On the front face of a gantry's bridge beam, a pleated cover protects the rails. At the right-hand end it needs a fixed wall to screw to, and the space behind that wall must be enclosed at the front. 60 are needed a year.

- Datum: the beam's front face, 143 mm above its underside. The beam is welded steel, 300 mm high.
- The cover's end frame meets the wall 78 mm short of the beam's end plate, which stands 90 mm out from the beam.
- The frame's four M5 × 12 screws sit 76.5 mm out from the beam, at heights of -120, -40, 40 and 120 mm. The frame is 4 mm thick.
- A 56 × 220 mm cover plate closes a hand opening at the front. Its four M5 screws stand 32 × 200 mm apart, centred at datum height and 45 mm from the cover's end frame.
- The pleated cover pulls with up to 200 N.

Two walls are missing, one facing the pleated cover and one at the front. The beam and its end plate already give the other two. So I fold one S235 plate into an L, 90 mm deep and 78 mm wide, and weld its free edges to beam and end plate. One bend makes it, and it is painted with the bridge.

The plate is 5 mm thick. That gives an M5 screw one diameter of thread without weld nuts, and the screws' spare length runs out freely behind. The inside bend radius is also 5 mm.

It is 300 mm high, the full height of the beam. The hand opening is 36 × 170 mm with 8 mm corners. It lies inside the cover plate's outline, with the four threads above and below it. Outline, opening and the cover plate's four tapping holes come off the laser flat. The four 4.2 mm holes for the pleated cover's frame end only 1.4 mm short of the bend, and folding would pull them oval, so they are drilled in a jig after folding. All eight threads are cut in the same jig.

The part in CadQuery (millimetres):

```python
"""End box."""

import cadquery as cq

BEAM_H = 300
BEAM_ENDS = (-1790, 1948)
END_BOX_X, END_BOX_D, END_BOX_T = 1870, 90, 5
HATCH_X = 6
HATCH_BOLTS = (32, 200)
HAND_HOLE = (36, 170)
Y_GUIDE_Z = 143
Y_BELLOWS_SCREWS, Y_BELLOWS_SCREW_Z = (-120, -40, 40, 120), 76.5


def folded_section(plane, w, d, t):
    """L-shaped sheet of thickness t, w wide and d deep, bent at an inside radius of t."""
    return (
        plane.moveTo(-w / 2, 0)
        .lineTo(-w / 2, 2 * t - d)
        .tangentArcPoint((2 * t, -2 * t))
        .lineTo(w / 2, -d)
        .lineTo(w / 2, t - d)
        .lineTo(2 * t - w / 2, t - d)
        .tangentArcPoint((-t, t))
        .lineTo(t - w / 2, 0)
        .close()
    )


END_BOX_W = BEAM_ENDS[1] - END_BOX_X
HATCH = cq.Workplane("XZ", origin=(HATCH_X, -END_BOX_D, 0))
SIDE = cq.Workplane("YZ", origin=(-END_BOX_W / 2, 0, 0))

hand_hole = cq.Sketch().rect(*HAND_HOLE).vertices().fillet(8)

box = folded_section(
    cq.Workplane("XY", origin=(0, 0, -Y_GUIDE_Z)), END_BOX_W, END_BOX_D, END_BOX_T
).extrude(BEAM_H)
box = (
    box.copyWorkplane(SIDE)
    .pushPoints([(-Y_BELLOWS_SCREW_Z, z) for z in Y_BELLOWS_SCREWS])
    .circle(5 / 2)
    .cutBlind(END_BOX_T)
)
box = box.copyWorkplane(HATCH).placeSketch(hand_hole).cutBlind(-END_BOX_T)
box = box.copyWorkplane(HATCH).rarray(*HATCH_BOLTS, 2, 2).circle(5 / 2).cutBlind(-END_BOX_T)

result = box
```
